Three small motors steady a drone's camera, and each needs this shaft. Measure from the outer face of the first bearing.

Two 4 × 7 × 2.5 mm bearings sit between 0 and 8 mm; their inner rings are 4.8 mm outside, and the fixed shields round these lie 0.25 mm below the bearings' faces. The shaft is bonded into them, and into the driven link's 4.02 mm hole from 8 to 10.4 mm. At the other end it passes a sensor board with a 6 mm hole and carries a magnet ring (7 outside, 4 inside, 1 thick). The magnet's near face must stand 1.4 mm off the steel bearing, or the bearing weakens its field.

Wires run through the middle: at most fourteen of 0.4 mm and three of 0.6 mm, in a liner 3.05 mm outside and 2.85 inside. They must stay loose enough to twist. In a hard landing one shaft is pulled lengthwise with 170 N, away from the magnet. Yearly: 300,000.

A round, hollow part in these numbers is bar work for a lathe. I choose stainless 303 because it turns well and hardly disturbs the sensor magnet.

The journal is 3.98 mm, so it slides into the bearings and the link and leaves a thin film for the adhesive. The bore is 3.1 mm for the liner. The fullest bundle then takes up 2.6 of 6.4 mm², or 41 %, and can still twist.

That leaves a 0.44 mm wall. Its 4.9 mm² carry the 170 N with about 35 MPa.

The head, 5 mm across, bears on the first bearing's inner ring, so a landing doesn't pull on the glue in the bearings. In the link the bond alone carries the pull, at 170/(π × 3.98 × 2.4) ≈ 6 MPa; bond and bearing both need a drop test. The head is 1.4 mm tall, which sets the magnet at its distance. Behind it a 1 mm spigot of journal size centres the magnet ring. The whole shaft is 12.8 mm long.

The part in OpenSCAD (millimetres):

```openscad
// Gimbal shaft. The sensor magnet is bonded on a spigot behind its head.

$fn = 96;

GIMBAL_BEARING = [4, 7, 2.5];
JOURNAL_PLAY = 0.02;  // the shafts slide into the inner rings and are bonded there under preload
CUP_BACK = 10.4;
SENSOR_MAGNET = [7, 1];
SHAFT_HEAD = [5, 0.7];
SHAFT_BORE = 3.1;
SENSOR_LIFT = 1.4;  // a gimbal shaft's tall head holds the magnet off the bearing's steel and just past the Hall sensors, so that its field crosses them

// Hollow for the wires, with the magnet's spigot behind the head.
module hollow_shaft(height, end, spigot) {
    r = (GIMBAL_BEARING[0] - JOURNAL_PLAY) / 2;
    head = SHAFT_HEAD[0];
    rotate_extrude()
        polygon([
            [SHAFT_BORE / 2, -height - spigot],
            [r, -height - spigot],
            [r, -height],
            [head / 2, -height],
            [head / 2, 0],
            [r, 0],
            [r, end - 0.2],
            [r - 0.2, end],
            [SHAFT_BORE / 2, end]
        ]);
}

hollow_shaft(SENSOR_LIFT, CUP_BACK, SENSOR_MAGNET[1]);
```
